The moving plate of a belt-driven slide carries 15 kg on four M6 screws at 42 × 46 mm, with 265 N of thrust acting up to 50 mm above it. It runs 1 mm over a 60 mm wide rail; 400 are made a year.

From the centre of its underside, two M6 roller screws come up 6 mm to the right and 23 mm fore and aft, each with a 13 mm spacer under the plate. A third roller sits 6 mm to the left on an eccentric bush, 19.94 mm in diameter and 11 mm high, turned by a spanner from above.

At each end a belt holder pulls outward with 555 N. Its body is 35 mm wide, 24 mm long and lies 1.5 to 6.5 mm up, with 2 mm side tongues over its top 3 mm; a lug 22 mm wide rises to 15 mm. Two M4 screws, 7 mm off centre and 11 mm up, draw it inward with 3.5 mm in reserve. An end cap needs M3 threads 21 mm off centre, 9 mm up.

The plate joins load, rollers and belt. The load's threads, the roller threads and the bush bore are cut from above in one clamping, so that their positions agree; the belt holders' pockets open downward and need another, and the M4 and M3 threads are cut from the ends. The plate is milled from 6061-T6 bar, and anodised. It measures 58 × 116 × 18 mm.

The thickness follows from the belt holders: their lugs need pockets 15.3 mm deep, which leaves 2.7 mm of roof. The length follows from rollers and holders in a row. The pockets begin 30 mm from the middle, just past the roller spacers at 29.5 mm.

Grooves along the pockets take the holders' tongues with 0.15 mm of play above and below. The belt pulls well below the M4 screws, and without the grooves the holders would tip.

The bush sits in a 20 mm bore, 15 mm deep from above. The 3 mm floor is clamped between bush and roller spacer, and its 8.5 mm hole lets the M6 stud shift as the bush turns. The load's threads go right through.

CAD program (build123d, mm):

```python
"""Carriage plate."""

import math
from build123d import *

RAIL_H = 28
FOOT_T = 15
FOOT_SEAT_H = 0.5
RAIL_Z = FOOT_T - FOOT_SEAT_H
PITCH = 3
PLATE_W, PLATE_L, PLATE_T = 58, 116, 18
PLATE_Z = RAIL_Z + RAIL_H + 1
MOUNT_HOLES = (42, 46)  # M6, for the load; its screws go in 16 at most, as the rail passes underneath
ROLLER_X, ROLLER_Y = 6, 23
BUSH_BORE, BUSH_BORE_H, BUSH_PASS_D = 20, 15, 8.5
ECCENTRICITY = 1
ROLLERS = [(ROLLER_X, -ROLLER_Y), (-ROLLER_X, ECCENTRICITY), (ROLLER_X, ROLLER_Y)]
GRIP_TEETH = 8
HOLDER_W, HOLDER_L, HOLDER_T, HOLDER_R = 35, GRIP_TEETH * PITCH, 5, 3.5
DRAWN_IN, TAKE_UP = 0.5, 3.5  # how far each holder lies inside the plate's end with the belt tensioned, and what it can still be drawn in
HOLDER_Y, HOLDER_Z = (PLATE_L - HOLDER_L) / 2 - DRAWN_IN, PLATE_Z + 1.5
LUG_T = 5
LUG_H = 13.5
LUG_SETBACK = 4
HOLDER_PLAY = 0.3
TONGUE_W, TONGUE_T, TONGUE_PLAY = 2, 3, 0.15  # the belt pulls 9 mm below the screws: tongues in grooves keep the holder from tipping
TENSION_X, TENSION_H, TENSION_THREAD = 7, 11, 12.5  # heights on the carriage are from the plate's underside
CAP_SCREW_X, CAP_SCREW_H, CAP_SCREW_THREAD = 21, 9, 8
EDGE = 0.4  # broken edges and lead-ins
TAP_DRILL = {3: 2.5, 4: 3.3, 5: 4.2, 6: 5}
THREAD_PITCH = {3: 0.5, 4: 0.7, 5: 0.8, 6: 1}
ON_FLOOR = (Align.CENTER, Align.CENTER, Align.MIN)


def corners(across, along):
    return [(sx * across / 2, sy * along / 2) for sx, sy in ((-1, -1), (1, -1), (1, 1), (-1, 1))]


def turned(outline):
    """A solid of revolution about Z, from (radius, z) corners."""
    with BuildPart() as part:
        with BuildSketch(Plane.XZ):
            with BuildLine():
                Polyline(*outline, close=True)
            make_face()
        revolve(axis=Axis.Z)
    return part.part


def drill_point(d):
    return d / 2 / math.tan(math.radians(59))


def drilled_depth(size, thread):
    return thread + 2 * THREAD_PITCH[size]


def tapped_hole(size, thread):
    """The room of a blind tapped hole that runs down from the origin."""
    r, core, depth = size / 2, TAP_DRILL[size] / 2, drilled_depth(size, thread)
    return turned([(0, 0), (r + 0.25, 0), (r, -0.25), (r, -thread), (core, -thread), (core, -depth), (0, -depth - drill_point(2 * core))])


POCKETS = [(HOLDER_Y - HOLDER_L / 2 - TAKE_UP, HOLDER_Z - PLATE_Z + HOLDER_T + HOLDER_PLAY),
           (HOLDER_Y + HOLDER_L / 2 - LUG_SETBACK - LUG_T - TAKE_UP, HOLDER_Z - PLATE_Z + LUG_H + HOLDER_PLAY)]
POCKET_W = HOLDER_W + 2 * HOLDER_PLAY
SLIDE_X, SLIDE_Y, SLIDE_R = POCKET_W / 2 - HOLDER_R, POCKETS[0][0] + HOLDER_R, HOLDER_R + TONGUE_W
SLIDE_H, SLIDE_T = HOLDER_Z - PLATE_Z + HOLDER_T - TONGUE_T - TONGUE_PLAY, TONGUE_T + 2 * TONGUE_PLAY
PLATE_THREADS = [*corners(*MOUNT_HOLES), ROLLERS[0], ROLLERS[2]]
PLATE_END_HOLES = [hole for x, s in corners(2, 2) for hole in (
    ((x * TENSION_X, s * POCKETS[1][0], TENSION_H), (0, s, 0), 4, TENSION_THREAD),
    ((x * CAP_SCREW_X, s * PLATE_L / 2, CAP_SCREW_H), (0, s, 0), 3, CAP_SCREW_THREAD))]

with BuildPart() as plate:
    Box(PLATE_W, PLATE_L, PLATE_T, align=ON_FLOOR)
    with Locations((-ROLLER_X, 0, PLATE_T)):
        CounterBoreHole(BUSH_PASS_D / 2, BUSH_BORE / 2, BUSH_BORE_H)
    chamfer(plate.edges().group_by(Axis.Z)[0].filter_by(GeomType.LINE) + plate.edges().group_by(Axis.Z)[-1], EDGE)
    for end, depth in POCKETS:
        with BuildSketch():
            with Locations((0, -PLATE_L / 2), (0, PLATE_L / 2)):
                RectangleRounded(POCKET_W, PLATE_L - 2 * end, HOLDER_R)
        extrude(amount=depth, mode=Mode.SUBTRACT)
    with BuildSketch(Plane.XY.offset(SLIDE_H)):
        with Locations(*corners(2 * SLIDE_X, PLATE_L)):
            SlotCenterToCenter(PLATE_L - 2 * SLIDE_Y, 2 * SLIDE_R, rotation=90)
    extrude(amount=SLIDE_T, mode=Mode.SUBTRACT)
    with Locations(*[(x, y, PLATE_T) for x, y in PLATE_THREADS]):
        CounterSinkHole(3, 3 + EDGE, counter_sink_angle=90)
    for mouth, way, size, thread in PLATE_END_HOLES:
        with Locations(Plane(mouth, z_dir=way)):
            add(tapped_hole(size, thread), mode=Mode.SUBTRACT)

result = plate.part
```
